This pipe wets a roller brush, 1,167 mm long, from under its hood.

- Datum: the middle of the pipe.
- Water enters at the middle through a welded socket with an 8 mm bore, at up to 6 bar.
- Nozzles sit in welded sockets, 155 degrees round from the inlet. Each sprays a 120 degree fan from 62 mm away and gives 0.6 l/min at 3 bar.
- The fans must reach both ends of the brush, and neighbours must overlap by a quarter.
- Four clips for a 20 mm pipe, 12 mm wide, hold it at x = ±120 and ±400 mm.
- Brackets limit the length at x = ±535 mm.
- The water is hard, so the pipe must open at both ends for flushing, with M16 x 1.5 screw plugs 10 mm long.
- 200 a year.

Each fan is 2 × 62 × tan 60° = 215 mm wide. To reach the brush's ends at ±584 mm, the outer nozzles must stand at about ±480. Six nozzles would then be 190 mm apart and overlap by only about a tenth; seven stand 160 mm apart and overlap by a quarter. None of them meets a clip.

The clips ask for a 20 mm outside diameter. Pressure hardly matters: with a 3 mm wall, 0.6 × 14 / 6 = 1.4 MPa. The wall is there for the threads, which leave 2 mm of metal outside the plugs, and for welding. The 14 mm bore keeps the flow slow, so all nozzles get nearly the same pressure.

The pipe is sawn to 1,010 mm from 6063 tube, which welds well and doesn't rust. It is drilled 8 mm for the inlet and 6 mm for each nozzle, and tapped 13 mm deep at both ends.

The model, in FreeCAD:

```python
"""Rear spray pipe."""

import FreeCAD as App
import Part
from FreeCAD import Vector

M16 = (16, 1.5)
PIPE_D = 20
PIPE_WALL = 3
REAR_PIPE_L = 1010
REAR_NOZZLE_XS = [160 * k for k in range(-3, 4)]
NOZZLE_FEED = 6
REAR_NOZZLES = 155  # degrees round from the inlet
INLET_BORE = 8
PIPE_PLUG_TAP = 13
X = Vector(1, 0, 0)
Z = Vector(0, 0, 1)


def facing(point, way):
    """A place whose z points along way."""
    return App.Placement(point, App.Rotation(Z, way))


def turned(profile):
    """A solid of revolution about z from its half section (radius, z)."""
    points = [Vector(r, 0, z) for r, z in profile]
    face = Part.Face(Part.makePolygon(points + points[:1]))
    return face.revolve(Vector(0, 0, 0), Z, 360)


def tapped(d, depth, pitch):
    """A blind thread down from z = 0, drilled three pitches deeper."""
    core, end = (d - pitch) / 2, depth + 3 * pitch
    return turned([(0, 0), (d / 2, 0), (d / 2, -depth), (core, -depth), (core, -end), (0, -end - 0.6 * core)])


def pierce(piece, places, d, depth=12):
    """The piece with holes square to each place and reaching depth to both sides of it."""
    drill = Part.makeCylinder(d / 2, 2 * depth, Vector(0, 0, -depth))
    return piece.cut([drill.transformed(place.toMatrix()) for place in places])


length = REAR_PIPE_L
turn = App.Placement(Vector(0, 0, 0), App.Rotation(X, REAR_NOZZLES))
seats = [turn * App.Placement(Vector(x, 0, PIPE_D / 2), App.Rotation()) for x in REAR_NOZZLE_XS]

start = Vector(-length / 2, 0, 0)
pipe = Part.makeCylinder(PIPE_D / 2, length, start, X)
pipe = pipe.cut(Part.makeCylinder(PIPE_D / 2 - PIPE_WALL, length, start, X))
pipe = pierce(pipe, [App.Placement(Vector(0, 0, PIPE_D / 2), App.Rotation())], INLET_BORE, 6)
pipe = pierce(pipe, seats, NOZZLE_FEED, 6)
thread = tapped(M16[0], PIPE_PLUG_TAP, M16[1])
for s in (1, -1):
    place = facing(Vector(s * length / 2, 0, 0), Vector(s, 0, 0))
    pipe = pipe.cut(thread.transformed(place.toMatrix()))

result = pipe
Part.show(result)
```
